A robot's right arm swings on a spigot that enters the chest. This block carries it. Coordinates in mm: x outward from the middle of the trunk, y forward, z above the floor.

- Shoulder axis: along x at y 0, z 940. Two 6805 bearings (25 × 37 × 7) carry its 25 mm spigot, with outer faces at x 94 and x 120.
- Drive pinion: parallel axis, 29.25 lower. Its outer end has a 688 bearing (16 outside, 5 wide) that lies at x 93.5 to 98.5, enters from x 94 and must not press on the servo's shaft.
- Chest frame: flat face at y −23, screws from behind at x 100 and 113, z 906 and 961; a cable clip's screw at x 106, z 931.
- The chest shell's side wall stands beside the block at about x 122 to 126. It has a 58 hole round the axis, joined to an opening from y −31 to 16 and z 896 to 970.
- Load: arm held level sideways, 12 N and 4 N m of tilt.
- 30 a year.

The tilt goes into the two large bearings. Their centres are 19 apart, so each sees about 4 / 0.019 = 210 N, little for a 6805. Seats cut from opposite faces leave a shoulder 12 long between them, against which both outer rings bear.

All three seats are in one piece, because it then fixes the gears' centre distance. It is printed in PETG with the seats upright, slightly oversize in material, and bored from both sides, since a printed hole is not round enough for a bearing.

The large seats are a press fit. The pinion's seat is 16.03 and its shoulder is at x 99, 0.5 past the bearing, so that bearing slides in and floats, and the servo's shaft takes no end thrust. The block settles on it before the four screws are drawn.

The body is 24 thick. A round boss, 44 across, adds 2 at the outer bearing.

The model, in CadQuery:

```python
"""Right bearing block."""

import cadquery as cq

SCREWS = {"2.9": 2.3, "3.9": 3.1}  # thread: pilot hole
BEARINGS = {"688": (16, 5), "6805": (37, 7)}  # outside, width
PRESS = 0.04
LEAD_IN = 0.4
SLIDE = 0.03
FRAME_Y = (23, 29)
FRAME_TOP = 968
SHOULDER_Z = 940
SHOULDER_BEARINGS = (94, 120)
MODULE = 1.5
PITCH_GEARS = (15, 24)  # teeth of the pinion and its wheel
CENTRES = MODULE * sum(PITCH_GEARS) / 2
CLIP_STRAP = (9.5, 1.2)


def seat_bore(name):
    """A pinion's bearing floats, so that the servo's shaft takes no thrust from it; the others are pressed in."""
    return BEARINGS[name][0] + (SLIDE if name == "688" else -PRESS)


def bearing_seat(name, x, z, inward, through):
    """A seat from x inward (1 or -1), with a lead-in, and a shoulder for the outer ring."""
    outside, width = BEARINGS[name]
    r, lip = seat_bore(name) / 2, outside / 2 - 1.5
    profile = [(0, 0), (0, r + LEAD_IN), (LEAD_IN, r), (width, r), (width, lip), (through, lip), (through, 0)]
    return (
        cq.Workplane("XY", origin=(x, 0, z))
        .polyline([(inward * depth, radius) for depth, radius in profile])
        .close()
        .revolve(360, (0, 0, 0), (1, 0, 0))
    )


def pilot_holes(thread, points, depth):
    """Pilot holes at (x, z), down to depth from the back of the frame."""
    return (
        cq.Workplane("XZ", origin=(0, FRAME_Y[1], 0))
        .pushPoints(points)
        .circle(SCREWS[thread] / 2)
        .extrude(depth)
    )


def make_left_bearing_block():
    """Two bearings for the shoulder's spigot, and a seat for the pinion's bearing, on which it settles before its screws are drawn."""
    x0, x1 = SHOULDER_BEARINGS
    corners = [(FRAME_Y[0], 899, 0), (FRAME_Y[0], FRAME_TOP, 1.5), (-23, 963, 21), (-23, 925, 20), (-10, 899, 9)]  # y, z, radius
    housing = (
        cq.Workplane("YZ", origin=(x0, 0, 0))
        .polyline([(y, z) for y, z, _ in corners])
        .close()
        .extrude(x1 - 2 - x0)
    )
    for y, z, r in corners:
        if r:
            corner = cq.selectors.NearestToPointSelector(((x0 + x1 - 2) / 2, y, z))
            housing = housing.edges("|X").edges(corner).fillet(r)

    housing = housing.union(
        cq.Workplane("YZ", origin=(x1 - 2, 0, 0)).center(0, SHOULDER_Z).circle(44 / 2).extrude(2)
    )

    through = x1 - x0
    return (
        housing
        .cut(bearing_seat("6805", x0, SHOULDER_Z, 1, through))
        .cut(bearing_seat("688", x0, SHOULDER_Z - CENTRES, 1, through))
        .cut(bearing_seat("6805", x1, SHOULDER_Z, -1, through))
        .cut(pilot_holes("3.9", [(x, z) for x in (100, 113) for z in (906, 961)], 19 + 1))
        .cut(pilot_holes("2.9", [(106, 931)], 9.5 + 1 - 2 * CLIP_STRAP[1]))
    )


part = make_left_bearing_block()

result = part.mirror("XZ")
```
